In a contactor's signal block, one slider carries two separate 6 A contact bridges with the crossbar, 8 mm rearward. Measured from the middle of the crossbar's socket when open, the closed bridge's front face lies 16.9 mm forward and must lift after 1.2 mm, while the open bridge's rear face belongs 3.1 mm back; both are 4.2 x 1.2 mm and 16 mm tall, each with a 3.6 mm spring 8 mm long. The socket, 7.2 x 5 mm, 6 deep, reached through a slot 4.6 mm high that runs from 8.9 mm forward to 15.9 mm back, opens 9.5 mm beside the middle of a channel 7.6 mm wide, 6.4 mm high at its ends and 16.6 mm between, from 41 mm forward to 26 mm back, where a 3.8 mm return spring bears, 13.5 mm long when pressed; a welded bridge can load the slider with 370 N at 50 °C, and we need 10,000 a year.

Contact timing comes from where the windows end. The wall ahead of the closed bridge stands 1.2 mm in front of it, so the slider travels that far before lifting it. The open bridge rests on the rear wall of its own window and rides back with it.

Between the two windows stands a web 1.6 mm thick and 15 mm high, which separates the circuits. A 2.4 mm pip on each side centres a bridge spring. A third window lies further forward.

The body is 7.2 x 6 mm, with 0.2 mm of play all round in its guides. When the contactor is closed, only 1 mm is left behind the slider, so the return spring sits in a bore 12.5 mm deep.

The drive peg is 7 x 4.2 mm and narrows to 3 mm at its tip to find the socket. With 370 N acting 4 mm out, it sees 370 x 4 / 34.3 = 43 MPa. Glass-filled, flame-retardant nylon carries that and insulates, and moulding forms bar, web and peg in one piece.

CAD program (CadQuery, mm):

```python
"""Aux slider. Each bridge has its own window and spring. Off the contactor, the slider's spring holds it at the case's nose.

y counts from the panel that the contactor is mounted on, and the front is -y: with the contactor open, the middle of the crossbar's
socket is at y = -110.5. x = 0 and z = 0 are the middle of the channel, and the socket lies toward -x.
"""

import cadquery as cq

DRAFT, PLAY = 0.5, 0.2
STROKE = 8
AUX_W = 10
AUX_WALL = 1.2
AUX_Y = (-153, -127, -112.3, -95.6, -83.3)
NC_Y = -131
NO_Y = -99
TERMINAL_T = 2
TIP_T = 0.8
BRIDGE = (4.2, 16, 1.2)
PIP = (2.4, 0.7)
WIPE = 1.2
NC_BRIDGE_Y = NC_Y + TERMINAL_T + 2 * TIP_T
NO_BRIDGE_Y = NO_Y - 2 * TIP_T - (STROKE - WIPE)
SLIDER_Y, SLIDER_Z, SLIDER_SEAT = (-150.5, -93.5), 3, -106
DRIVE_Y, DRIVE_W, DRIVE_T, DRIVE_ROOT = -110.5, 7, 4.2, (-118, -104)
AUX_SPRING, SLIDER_SPRING = (3.6, 0.3, 8), (3.8, 0.4, AUX_Y[-1] - AUX_WALL - SLIDER_SEAT)
WEB_Y = (NC_BRIDGE_Y + BRIDGE[2] + AUX_SPRING[2], NO_BRIDGE_Y - BRIDGE[2] - AUX_SPRING[2])


def block(half_width, y, z, height):
    """A box from z, centred on x, drafted so that it narrows along its height."""
    return (
        cq.Workplane("XY", origin=(0, (y[0] + y[1]) / 2, z))
        .rect(2 * half_width, y[1] - y[0])
        .extrude(height, taper=DRAFT)
    )


def peg(plane, y, d, length):
    """A boss or hole that starts at a point."""
    return cq.Workplane(plane, origin=(0, y, 0)).circle(d / 2).extrude(length, taper=DRAFT)


half = AUX_W / 2 - AUX_WALL - PLAY
front, rear = DRIVE_Y - DRIVE_W / 2, DRIVE_Y + DRIVE_W / 2

# upper half, then its mirror image
slider = block(half, SLIDER_Y, 0, SLIDER_Z)
for y in ((SLIDER_Y[0] + 2, NC_BRIDGE_Y - WIPE - 3), (NC_BRIDGE_Y - WIPE, NO_BRIDGE_Y)):
    slider = slider.cut(block(BRIDGE[0] / 2 + PLAY, y, SLIDER_Z, -SLIDER_Z))
slider = slider.union(block(half, WEB_Y, 0, BRIDGE[1] / 2 - 0.5))  # barrier between the two circuits
slider = slider.mirror("XY", union=True)

# spring pips on the barrier, and the slider spring's hole
slider = (
    slider.union(peg("XZ", WEB_Y[0] + 0.1, PIP[0], PIP[1] + 0.1))
    .union(peg("ZX", WEB_Y[1] - 0.1, PIP[0], PIP[1] + 0.1))
    .cut(peg("XZ", SLIDER_Y[1], SLIDER_SPRING[0] + 0.6, SLIDER_Y[1] - SLIDER_SEAT))
)

# drive arm
drive = (
    cq.Workplane("XY", origin=(0, 0, -DRIVE_T / 2))
    .polyline([
        (0.5 - half, DRIVE_ROOT[0]), (-5, DRIVE_ROOT[0]), (-8.5, front), (-12.5, front), (-15, front + 2),
        (-15, rear - 2), (-12.5, rear), (-8.5, rear), (-5, DRIVE_ROOT[1]), (0.5 - half, DRIVE_ROOT[1]),
    ])
    .close()
    .extrude(DRIVE_T)
)

result = slider.union(drive)
```
